A quadcopter's rotor hangs on this shaft, which carries its lift of up to 1 N and a torque of 10 mN m, or 39 when the rotor is suddenly blocked. With heights in mm above the motor's axis, two ball bearings of 2 mm bore lie from -4 to -1.5 and from 7 to 9.5, a plastic gear with a 2.14 bore sits from -7.2 to -4.2 and pushes up on the lower bearing through a shim, and a plastic propeller adapter with a 1.74 bore starts at 9.6 and is 4 deep. The shaft goes in from below with its gear on and must come out again by hand once the adapter is off, the housing's floor is at -8.3, and 400,000 are needed a year.

The shaft has to pass through both bearings by hand, yet grip two plastic parts. So it steps down from bottom to top: a 2.2 mm knurled seat for the gear, a 1.99 mm ground journal, and a 1.8 mm knurled tip that clears the bearings on its way up.

At the gear, lift gets a solid stop, so that creep in the press fit can't let the shaft rise. A head 3.2 mm across and 0.7 mm thick sits under the gear and pushes it against the shim and the lower bearing. It ends 0.4 mm above the housing's floor.

With 400,000 a year and a head at one end, cold heading from stainless wire suits it better than turning; then the seats are knurled and the journal ground. At the tip, 39 mN m gives 16 × 39 / (π × 1.8³) = 34 MPa in shear, which is low for steel. The tip enters the adapter by 3.6 mm and has a lead-in. The adapter has no solid stop, so its press fit carries the lift alone. Over the 3 mm that grip between the lead-ins, with a friction of 0.2, 1 N needs a pressure of 1 / (0.2 × π × 1.8 × 3) = 0.29 MPa. The squeeze of 0.06 mm starts at tens of MPa in the adapter's acetal, and a tenth of that would still hold.

The part in CadQuery (millimetres):

```python
"""Rotor shaft."""

import cadquery as cq

POD_TOP = 9.5
GEAR_BOTTOM = -7.2
BEARING_BORE = 2
BEARING_LOW = -4
SHIM_T = 0.2  # or 0.1 or 0.3, to set the depth of the mesh: until its adapter is pressed on, the shaft slips out by hand
SHAFT_D = BEARING_BORE - 0.01  # ground to f6, a slip fit in both bearings
SEAT_D, TIP_D, SHAFT_HEAD, SHAFT_HEAD_H, SHAFT_TOP = 2.2, 1.8, 3.2, 0.7, 13.2


def shaft_profile(journal=SHAFT_D):
    """Radius and height from the head to the tip: head, knurled seat of the gear, journal, knurled tip."""
    head, seat = GEAR_BOTTOM - SHAFT_HEAD_H, BEARING_LOW - SHIM_T - 0.5
    return [(0, head), (SHAFT_HEAD / 2 - 0.2, head), (SHAFT_HEAD / 2, head + 0.2), (SHAFT_HEAD / 2, GEAR_BOTTOM), (SEAT_D / 2, GEAR_BOTTOM), (SEAT_D / 2, seat),
            (journal / 2, seat + 0.3), (journal / 2, POD_TOP - 0.2), (TIP_D / 2, POD_TOP + 0.1), (TIP_D / 2, SHAFT_TOP - 0.3), (TIP_D / 2 - 0.2, SHAFT_TOP), (0, SHAFT_TOP)]


result = cq.Workplane("XZ").polyline(shaft_profile()).close().revolve(360, (0, 0, 0), (0, 1, 0))
```
